This is the tilting body at the end of a robot's forearm. Origin is the wrist centre: x forward, y left and the tilt axis, z up.

- Fork cheeks at y = ±38; the fork's root is at x = −69. Tilt is ±130°.
- Right: gear output at y = −33, 40 across, six M4 threads on a 28 circle, and a 4 mm dowel at x = 14. The gear's fixed ring round it, 63 across, stands out to y = −37.
- Left: a bearing, 42 × 7, outer face at y = 36, that floats on a washer needing 1.5. Leads enter through it.
- Front: the flange gear's ring, 73 across, seats at x = 48, with six M4 screws on a 65 circle. Behind it an adapter, 54 across, reaches x = 38. Then comes a 40 mm square motor to x = −54, its sockets reaching y = 26, 12 wide.
- Rear: a cap with two M3 screws at z = ±27, and an earth screw. The cap reaches x = −59, and its rounded corners are 64 from the tilt axis.
- Zero: the right cheek has a notch in its front end, at z = 0. At zero tilt a 4 mm blade drops into it and into a notch in this body's right side, which also serves the flange's zero.

Peak torque is 37 N m in tilt and 23 at the flange; payload is 7 kg. 1,500 a year.

The body is mostly a sleeve round a motor, with precise seats on three sides. A sand casting in A356 gives the hollow for little metal. It is treated to T6, then machined, tumbled and painted, with the seats, joint faces, threads, dowel hole, zero notch and the earth screw's face masked.

A core leaves a 43 mm square pocket right through, and a channel on the left for the motor's sockets. The rear is cut at x = −45, so the motor's end stands out into the cap. The sides are milled to y = ±36, which leaves 2 to each cheek and 1 to the tilt gear's fixed ring. The rear corners are about 56 from the tilt axis and the cap's 64, clear of the fork's root at 69.

The right side has a 40 pilot, 3 deep. Its six screws go in from inside the pocket, in counterbores that leave 5 mm under the heads. At 37 N m each carries 37 / 0.014 / 6 = 440 N. The zero notch, 3 deep, runs out at the front edge, but there the flange gear's ring reaches y = −36.5 and shuts it, so the blade can't drop in. The ring must have a notch too, at z = 0 on the right, 5 wide and 4 deep. On the left, a 42.02 seat, 8.5 deep, lets the bearing float, and a 37 opening behind it passes the leads. The sockets' channel reaches y = 28 and so breaks the seat's floor, at 27.5, over 20 mm at front and rear. The washer bears only on the arcs left above and below: it must have four waves, laid with their low points at 45° to x. The front has a 54 seat, 10.5 deep, and six M4 threads.

The model, in CadQuery:

```python
"""Wrist body."""

import math
import cadquery as cq

GAP = 2  # between two links
PILOT_PLAY = 0.04
PRESS = 0.03
LEAD_IN = 0.5
PITCH = {3: 0.5, 4: 0.7}
CLEARANCE = {4: 4.5}
COUNTERBORE = {4: 7.5}
DRILL_POINT = 140


def bored(d, depth, drill, deep):
    """A hole of d to depth, below z = 0, with the hole of the drill that goes first."""
    point = drill / 2 / math.tan(math.radians(DRILL_POINT / 2))
    profile = [(0, 0), (d / 2, 0), (d / 2, -depth), (drill / 2, -depth), (drill / 2, -deep), (0, -deep - point)]
    return cq.Workplane("XZ").polyline(profile).close().revolve(360, (0, 0, 0), (0, 1, 0)).val()


def tapped(d, depth):
    return bored(d, depth, round(d - PITCH[d] + 0.001, 1), depth + 2 * PITCH[d])


MARK_WIDTH, MARK_DEPTH, MARK_LENGTH = 4, 3, 6


def section(x, high, wide, n, slope):
    """The outline across x, with half its height and width. n: 2 an ellipse, 6 nearly square. Both halves lean in from y = 0 by the draft."""
    lean, edges = min(slope * wide, 0.6 * high), []
    turns = [k * math.pi / 400 for k in range(401)]
    rise = [abs(math.sin(t)) ** (2 / n) if 0 < k < 400 else 0 for k, t in enumerate(turns)]
    for side in (-1, 1):
        fine = [
            cq.Vector(x, side * wide * r, (high - lean * r) * math.copysign(abs(math.cos(t)) ** (2 / n), math.cos(t)))
            for t, r in zip(turns, rise)
        ]
        run = [0]
        for a, b in zip(fine, fine[1:]):
            run.append(run[-1] + (b - a).Length)
        between = []
        for k in range(1, 12):
            s = run[-1] * k / 12
            i = sum(r <= s for r in run) - 1
            between.append(fine[i] + (fine[i + 1] - fine[i]) * ((s - run[i]) / (run[i + 1] - run[i])))
        ways = [cq.Vector(0, way * side * wide, -lean).normalized() * (run[-1] / 12) for way in (1, -1)]
        edges.append(cq.Edge.makeSpline([fine[0], *between, fine[-1]], tangents=ways, parameters=list(range(13)), scale=False))
    return cq.Wire.assembleEdges(edges)


def even(rows, count=20):
    """Rows at even steps, on curves that pass through the given ones and never overshoot them."""
    steps = [math.hypot(b[0] - a[0], max(abs(b[1] - a[1]), abs(b[2] - a[2]))) for a, b in zip(rows, rows[1:])]
    rates = [[(v - u) / h for u, v in zip(a, b)] for a, b, h in zip(rows, rows[1:], steps)]
    slopes = [
        rates[0],
        *([2 * p * q / (p + q) if p * q > 0 else 0 for p, q in zip(a, b)] for a, b in zip(rates, rates[1:])),
        rates[-1],
    ]
    out = []
    for i in range(count):
        s, k = i * sum(steps) / (count - 1), 0
        while k < len(steps) - 1 and s > steps[k]:
            s, k = s - steps[k], k + 1
        t, h = s / steps[k], steps[k]
        out.append([
            (1 + 2 * t) * (1 - t) ** 2 * a + t * (1 - t) ** 2 * h * p + t * t * (3 - 2 * t) * b + t * t * (t - 1) * h * q
            for a, b, p, q in zip(rows[k], rows[k + 1], slopes[k], slopes[k + 1])
        ])
    return out


def skin(rows, draft=1.5):
    """A smooth body through rows (x, half height, half width, n), drafted along y from the middle."""
    rows, wires = even(rows), []
    for k, row in enumerate(rows):
        a, b = rows[max(k - 1, 0)], rows[min(k + 1, len(rows) - 1)]
        slope = (b[1] - a[1]) / (b[0] - a[0])
        wires.append(section(*row, math.tan(math.radians(draft)) * min(math.hypot(1, slope), 4)))
    return cq.Workplane(obj=cq.Solid.makeLoft(wires))


BEARING_WIDTH = 7
WAVE_ROOM = 1.5
RAW = 4  # the raw casting stands this far beyond the front and rear faces
FORK_HALF = 38
J5_FACE = -33
J5_OUTPUT = 40
J5_CIRCLE = 28
WRIST_BEARING = 42
WRIST_HALF, WRIST_BACK, J6_FACE, ADAPTER, ADAPTER_THICK = FORK_HALF - GAP, -45, 70, 54, 10
WRIST_FRONT = J6_FACE - 22
WRIST_SKIN = ((-49, 33, 38, 4.5), (-22, 35, 39, 4.2), (0, 37, 39, 4), (26, 37, 39, 3), (52, 37, 38, 2.1))
WRIST_SEAT = WRIST_HALF - BEARING_WIDTH - WAVE_ROOM

# front, back and sides
length = WRIST_FRONT - WRIST_BACK
faced = cq.Workplane("XY").box(length, 2 * WRIST_HALF, 84).translate(((WRIST_FRONT + WRIST_BACK) / 2, 0, 0))
wrist = skin(WRIST_SKIN).intersect(faced)

front = cq.Workplane("YZ", origin=(WRIST_FRONT, 0, 0))
back = cq.Workplane("ZY", origin=(WRIST_BACK, 0, 0))
output_side = cq.Workplane("XZ", origin=(0, -WRIST_HALF, 0))
output_face = cq.Workplane("XZ", origin=(0, J5_FACE, 0))
bearing_side = cq.Workplane("ZX", origin=(0, WRIST_HALF, 0))

# adapter seat
wrist = wrist.copyWorkplane(front).circle(ADAPTER / 2).cutBlind(-(ADAPTER_THICK + 0.5))
wrist = wrist.faces(">X").edges("%CIRCLE").chamfer(LEAD_IN)

# J5 pilot
wrist = wrist.copyWorkplane(output_side).circle(J5_OUTPUT / 2).cutBlind(-(WRIST_HALF + J5_FACE))
wrist = wrist.faces("<Y").edges("%CIRCLE").chamfer(LEAD_IN)

# bearing seat
# H7: the bearing floats against a wave washer
wrist = wrist.copyWorkplane(bearing_side).circle((WRIST_BEARING + PILOT_PLAY / 2) / 2).cutBlind(-(WRIST_HALF - WRIST_SEAT))
wrist = wrist.faces(">Y").edges("%CIRCLE").chamfer(LEAD_IN)

# cable opening
wrist = wrist.copyWorkplane(cq.Workplane("ZX", origin=(0, WRIST_SEAT, 0))).circle(37 / 2).cutBlind(-(WRIST_SEAT - 18))

# motor pocket and socket channel
raw_back = (WRIST_BACK - RAW, 0, 0)
motor_pocket = cq.Workplane("YZ", origin=raw_back).rect(43, 43).extrude(length + 2 * RAW).edges("|X").fillet(6)
socket_channel = cq.Workplane("YZ", origin=raw_back).center(19, 0).rect(18, 23).extrude(length + 2 * RAW).edges("|X").fillet(3)
wrist = wrist.cut(motor_pocket).cut(socket_channel)

# J5 and J6 zero mark
wrist = (
    wrist.copyWorkplane(output_side)
    .center(43 + MARK_LENGTH / 2, 0)
    .slot2D(MARK_LENGTH + MARK_WIDTH, MARK_WIDTH)
    .cutBlind(-MARK_DEPTH)
)

# output holes and counterbores
wrist = (
    wrist.copyWorkplane(output_face)
    .polarArray(J5_CIRCLE / 2, 30, 360, 6)
    .circle(CLEARANCE[4] / 2)
    .cutBlind(-5.5)
    .copyWorkplane(cq.Workplane("XZ", origin=(0, J5_FACE + 5, 0)))
    .polarArray(J5_CIRCLE / 2, 30, 360, 6)
    .circle(COUNTERBORE[4] / 2)
    .cutBlind(-9)
)

# dowel hole, reamed
dowel_hole = bored(4 + PRESS, 5, 3.8, 6)
wrist = wrist.cut(output_face.pushPoints([(J5_CIRCLE / 2, 0)]).eachpoint(lambda loc: dowel_hole.moved(loc), True))

# reducer, earth and cap threads
reducer_thread, earth_thread, cap_thread = tapped(4, 11), tapped(3, 8), tapped(3, 7)
wrist = (
    wrist.cut(front.polarArray(65 / 2, 30, 360, 6).eachpoint(lambda loc: reducer_thread.moved(loc), True))
    .cut(back.pushPoints([(25.5, 11)]).eachpoint(lambda loc: earth_thread.moved(loc), True))
    .cut(back.pushPoints([(-27, 0), (27, 0)]).eachpoint(lambda loc: cap_thread.moved(loc), True))
)

result = wrist
```
